Four of these feet, 600 a year, go on the ends of a drone's two landing skids, which are 22 mm round tubes. Taking a tube's end as datum, the tube's axis must ride 16 mm above the ground, and the first 190 mm of tube are free of other fittings; further in, fittings hang 12.5 mm below the axis and touch hard ground once the skid has bent 3.5 mm, by which time each foot carries about 170 N. The feet should hold on a 15° slope, keep dirt out of the tube, and stay on in wet grass and sun.

A slope of 15° needs a friction of tan 15° = 0.27, which rubber gives on most ground. I mould the foot in EPDM because it lives in sun and rain.

It is 32 mm across, which puts the tube's axis at the 16 mm asked. The bore is 21.4 mm, 0.6 mm under the tube, and 55 mm deep, so it holds by its own squeeze over a long grip and needs no screw or glue. That leaves a wall of 5.3 mm as a cushion under the tube.

The end is closed and 5 mm thick, with its outer edge rounded by 4 mm. Over the last 24 mm toward the mouth the outside tapers to 29 mm. The mouth is chamfered to start on the tube.

Two grooves run round it, 4 mm wide and 1.5 mm deep. Because of them the mould splits along the axis, round a loose core.

The model, in OpenSCAD:

```openscad
// Skid cap. z runs along the tube from the outer face of the closed end; the tube's end lies at z = 5.

$fn = 96;

lead_in = 0.5;
cap_d = 32;
cap_length = 60;
cap_end = 5;
cap_bore = 21.4;
cap_mouth_d = 29;
cap_grooves = [12, 24];
cap_groove = [4, 1.5];  // width, depth
cap_fillet = 4;

module section() {
    width = cap_groove[0];
    depth = cap_groove[1];
    difference() {
        polygon([
            [0, 0],
            for (a = [-90 : 3.75 : 0])
                [cap_d / 2 - cap_fillet + cap_fillet * cos(a), cap_fillet + cap_fillet * sin(a)],
            [cap_d / 2, 0.6 * cap_length],
            [cap_mouth_d / 2, cap_length],
            [cap_bore / 2 + lead_in, cap_length],
            [cap_bore / 2, cap_length - 1],
            [cap_bore / 2, cap_end],
            [0, cap_end]
        ]);
        for (z = cap_grooves)
            translate([cap_d / 2, z])
                scale([depth, width / 2])
                    circle(r = 1);
    }
}

module cap() {
    rotate_extrude()
        section();
}

cap();
```
